- An upright of an equipment cabinet's frame. Six stand in two rows, at both ends and in the middle, and one design must serve all places.
- Datum: the deck's top face and the post's own centreline.
- Below: a steel deck. Above: a top rail, 60 mm wide, with its underside at 576.5 mm.
- Side panels of 1.5 mm sheet lie on the outward face. Their M4 screws are at 40 mm height, 16.75 mm to the left and right of the centreline.
- End panels lie on the end posts' faces 30 mm from the centreline. Their M4 screws are at 70 and 518 mm.
- Panels come off for service, and their screws are reached from outside only.
- Load: someone leaning on the lid's edge, 500 N sideways at the top.
- 240 a year.

The end panels' faces fix one width at 60 mm. A 60 x 30 mm box section with a 4 mm wall gives it, sawn square to 576.5 mm and welded to deck and rail.

If one post took the whole 500 N across its thin side, the bending moment at the deck would be 288 N·m and the stress about 50 MPa. Strength would allow a thinner wall. The screws don't: they go in from outside, and nobody can hold a nut in a closed tube. An M4 thread has nearly six turns in 4 mm and under three in 2 mm.

All six holes are drilled in a jig: two low on the outward face, and two on each narrow side at 70 and 518 mm. A post then fits at the left end, the right end or the middle, and spare holes do no harm.

CAD program (FreeCAD, mm):

```python
"""Post."""

import FreeCAD as App
import Part
from FreeCAD import Vector

CAB_X0 = 185
CAB_X1 = 1205
CAB_TOP = 858
SHEET_T = 1.5
PANEL_GAP = 4
DECK_Z = 250
POST_W = 30
POST_WALL = 4
TOP_RAIL_W = 60


def both(v):
    return (-v, v)


def rounded_bar(w, h, length, r):
    bar = Part.makeBox(w, h, length, Vector(-w / 2, -h / 2, 0))
    return bar.makeFillet(r, [e for e in bar.Edges if e.BoundBox.ZLength > length / 2])


CAB_MID, FRAME_TOP = (CAB_X0 + CAB_X1) / 2, CAB_TOP - SHEET_T
FRAME_L = CAB_X1 - CAB_X0 - 2 * SHEET_T
POST_L = FRAME_TOP - POST_W - DECK_Z
POST_X = [CAB_MID + k * (FRAME_L - TOP_RAIL_W) / 2 for k in (-1, 0, 1)]
PANEL_L = (CAB_X1 - CAB_X0 - PANEL_GAP) / 2
PANEL_X = [CAB_MID + k * (PANEL_L + PANEL_GAP) / 2 for k in both(1)]
PANEL_SCREW_X = (POST_X[1] - POST_X[0]) / 2
PANEL_SCREW_Z = DECK_Z + 40
POST_HOLE_X = POST_X[1] - PANEL_X[0] - PANEL_SCREW_X
END_SCREWS_Z = (DECK_Z + 70, CAB_TOP - 90)


def post_holes():
    """M4 holes through one wall each, running on into the hollow."""
    d, depth = 4, 2 * POST_WALL
    return [*(Part.makeCylinder(d / 2, depth, Vector(x, -POST_W / 2, PANEL_SCREW_Z - DECK_Z), Vector(0, 1, 0))
              for x in both(POST_HOLE_X)),
            *(Part.makeCylinder(d / 2, depth, Vector(k * TOP_RAIL_W / 2, 0, z - DECK_Z), Vector(-k, 0, 0))
              for k in both(1) for z in END_SCREWS_Z)]


w = TOP_RAIL_W
h = POST_W
wall = POST_WALL
length = POST_L
holes = post_holes()

tube = rounded_bar(w, h, length, 1.5 * wall)
tube = tube.cut(rounded_bar(w - 2 * wall, h - 2 * wall, length, 0.5 * wall))
for hole in holes:
    tube = tube.cut(hole)

result = tube
Part.show(result)
```
